A robot floor track has two parallel box beams. Near each end something must tie them together, carry the sheet floor and, at one end, hold the fixed bracket of a cable chain.

Datum: the middle between the beams, at the underside of the floor, on the bracket's centre line.

- The beams' inner faces are at x = ±342 mm.
- The floor sheet is 3 mm thick and lies on top.
- Four M6 bracket screws come down through it at x = −86.25 and +106.25, y = ±17.5 mm. Their tips end 7 mm below the datum.
- A cable opening in the floor starts at y = +57; the end plate stands at y = −75.
- A 100 kg person may stand at mid-span.
- The same part serves both ends: 120 a year.

The bracket screws reach only 7 mm down, so the material right under the floor must hold a full thread. A 4 mm tube wall would give an M6 screw less than one diameter. A solid flat bar gives all 7 mm, so I use S235 bar, 100 × 10 mm, sawn to the 684 mm between the beams and welded at both ends.

The person decides whether 10 mm is enough. Taken as hinged at its ends, the bar sees 981 N × 684/4 = 168 Nm. Its section modulus is 100 × 10²/6 = 1,667 mm³, so the stress is about 100 MPa, well under the yield of 235.

At 100 mm wide, the bar reaches 50 mm either side of the bracket's centre line and stays 7 mm short of the cable opening. The four M6 holes go right through and are tapped after welding, so that heat and shrinkage cannot shift the pattern.

The model, in CadQuery:

```python
"""End cross member. A flat bar, thick enough for the threads of the chain's fixed end.
Its origin is the middle of the bar's thickness, 5 mm below the datum at the underside of the floor."""

import cadquery as cq

BEAM_X = 402
BEAM_W = 120
BEAM_IN = BEAM_X - BEAM_W / 2
END_CROSS_W = 100
END_CROSS_T = 10
CHAIN_X = 10
CHAIN_HOLES = (192.5, 35)

result = (
    cq.Workplane("XY")
    .box(2 * BEAM_IN, END_CROSS_W, END_CROSS_T)
    .faces(">Z")
    .workplane(origin=(CHAIN_X, 0, 0))
    .rarray(*CHAIN_HOLES, 2, 2)
    .hole(6)
)
```
